Once per turn, an inductive switch has to find the zero position of a steel faceplate. This part is what it senses.

- Datum: the faceplate's axis and back face. The plate is 400 mm in diameter and 20 mm thick.
- Its rim has a flat, 40 mm wide, 199 mm from the axis, with two M5 threads 15 mm apart at mid-thickness, 10 mm deep.
- The switch's face, 18 × 18 mm, is centred 214 mm from the axis and stands 2 mm behind the plane of the plate's back. It senses steel up to 4 mm away.
- The part must cover the middle of that face and must not stand out behind the plate.
- It turns at up to 74°/s among weld spatter.
- One per machine, 150 a year.

The switch senses iron best, so the flag is mild steel S235. A 30 mm length sawn from 20 mm square bar needs almost no other work: the bar's width equals the plate's thickness, so the flag's back lies flush and keeps the 2 mm gap.

Standing on the flat at 199 mm, it reaches 219 mm from the axis. The switch's face begins at 205 mm, so the flag covers 14 of its 18 mm, past the middle. Its 30 mm length is wider than the switch and fits on the 40 mm flat.

Two M5 screws come in from outside through 5.5 mm holes. Counterbores 10 mm wide and 8 mm deep sink the heads 3 mm, away from spatter and knocks. They leave 12 mm of steel under the heads and 5 mm beside each bore, toward the switch.

CAD program (FreeCAD, mm):

```python
"""Home flag. Origin: middle of its seat on the flat, 199 mm from the faceplate's axis; z points outward, y toward the plate's back, which lies at y = 10."""

import FreeCAD as App
import Part
from FreeCAD import Vector

CLEAR = {3: 3.4, 4: 4.5, 5: 5.5, 6: 6.6, 8: 9, 10: 11, 12: 13.5}
FACE_T = 20
FLAG_W = 30
FLAG_H = 20
FLAG_PITCH = 15
FLAG_BORE_D = 10
FLAG_BORE_DEPTH = 8


def row_of(pitch, count):
    return [(k - (count - 1) / 2) * pitch for k in range(count)]


FLAG_SCREWS = row_of(FLAG_PITCH, 2)

flag = Part.makeBox(FLAG_W, FACE_T, FLAG_H, Vector(-FLAG_W / 2, -FACE_T / 2, 0))
for x in FLAG_SCREWS:
    hole = Part.makeCylinder(CLEAR[5] / 2, FLAG_H + 2, Vector(x, 0, -1))
    bore = Part.makeCylinder(FLAG_BORE_D / 2, FLAG_BORE_DEPTH + 1, Vector(x, 0, FLAG_H - FLAG_BORE_DEPTH))
    flag = flag.cut(hole).cut(bore)

result = flag
Part.show(result)
```
